Two upright posts carry the torso of a reception robot. Each needs a stiff foot on the deck, and the plastic cover over the base needs something to be screwed to. Design the part that does both, one per side, 600 a year.

Measure from the floor midway between the drive wheels, with y to the rear. The deck's top is at 229 mm, and the cover's underside at 407 mm. The post's outer face is 140 mm from the middle. It takes M6 bolts at y 65 and 85, at heights of 261 and 375 mm. Deck and cover each have M5 clearance holes 160 mm from the middle, at y -90 and 110. Their screws come from outside, and no spanner reaches the inside once the cover is on.

A 50 N push at the top of the screen, 1,125 mm high, loads the two feet together. It is dry indoors.

The push asks 50 × (1.125 − 0.229) = 45 N m at the deck, or 22 N m for each foot. The deck screws lie 200 mm apart, so each sees about 112 N. Sheet is enough for that.

I cut the part from 2 mm 5052 and bend it to a channel 178 mm high, which just fills the room between deck and cover. Its web lies flat on the post and takes all four bolts. Its flanges reach 36 mm outward, to carry the screws 20 mm from the post's face. Clinched M5 nuts sit in both flanges, because nobody can hold a nut there later.

The channel is 235 mm long and runs past the screws at both ends. The post's bolts lie 57 mm above and below its mid-height, and both flanges have the same holes. Turned over, the same piece therefore fits the other side. The web has a 110 x 100 mm window with rounded corners.

The model, in FreeCAD:

```python
"""Gusset. A channel between deck and cover; turned over, it serves the other side.

X is 0 on the post's outer face, 140 from the robot's middle, and points outward. Y is measured as in the brief. Z is 0 at the channel's mid-height, 318 above the floor.
"""

import FreeCAD as App
import Part
from FreeCAD import Vector

FORMED_WALL = 3
FLARE_ROWS = [
    (224, 262, 278, 278, 900, 134, 134),
    (250, 260, 274, 273, 950, 130, 132),
    (280, 255, 260, 260, 1200, 116, 124),
    (305, 248, 236, 245, 1900, 96, 114),
    (325, 242, 207, 231, 4000, 72, 104),
    (345, 236, 191, 215, 9000, 52, 92),
    (378, 227, 186, 188, 15000, 40, 68),
    (410, 220, 181, 162, 20000, 32, 44),
]
FLARE_TOP = FLARE_ROWS[-1][0]
CLEARANCE = {3: 3.4, 4: 4.5, 5: 5.5, 6: 6.6, 8: 9}
CLINCH = {3: (4.2, 6.3, 1.5), 4: (5.4, 7.9, 2), 5: (6.4, 8.7, 2)}  # hole, body, height
DECK_Z = 226
DECK_T = 3
SHEET_T = 2
DECK_TOP = DECK_Z + DECK_T
SECTION = (20, 40)
SECTION_BORES = 20
POST_X = 130
POST_Y = 75
WEB_X = POST_X + SECTION[0] / 2
RAIL_Z = (375, 520, 1000)
GUSSET_H, GUSSET_Y, GUSSET_SCREWS_Y = FLARE_TOP - FORMED_WALL - DECK_TOP, (-110, 125), (-90, 110)
FLANGE_X, FLANGE_TIP = 160, 176
SIDES = (1, -1)


def corners(x, y):
    return [(i * x, j * y) for i in SIDES for j in SIDES]


GUSSET_Z = DECK_TOP + GUSSET_H / 2

tip, half = FLANGE_TIP - WEB_X, GUSSET_H / 2


def channel_block(inset, radius):
    """A block as long as the gusset, inset from its web and flanges, with the two edges along the web rounded."""
    block = Part.makeBox(tip - inset, GUSSET_Y[1] - GUSSET_Y[0], GUSSET_H - 2 * inset,
                         Vector(inset, GUSSET_Y[0], inset - half))
    edges = [e for e in block.Edges if e.BoundBox.YLength > 1 and abs(e.CenterOfMass.x - inset) < 1e-6]
    return block.makeFillet(radius, edges)


gusset = channel_block(0, 2 * SHEET_T).cut(channel_block(SHEET_T, SHEET_T))

cutters = [Part.makeCylinder(CLINCH[5][0] / 2, GUSSET_H, Vector(FLANGE_X - WEB_X, y, -half)) for y in GUSSET_SCREWS_Y]
for y, z in corners(SECTION_BORES / 2, RAIL_Z[0] - GUSSET_Z):
    cutters.append(Part.makeCylinder(CLEARANCE[6] / 2, SHEET_T, Vector(0, POST_Y + y, z), Vector(1, 0, 0)))
window = Part.makeBox(SHEET_T, 110, 100, Vector(0, -25 - 110 / 2, -100 / 2))
cutters.append(window.makeFillet(25, [e for e in window.Edges if e.BoundBox.XLength > 1]))

result = gusset.cut(cutters)
Part.show(result)
```
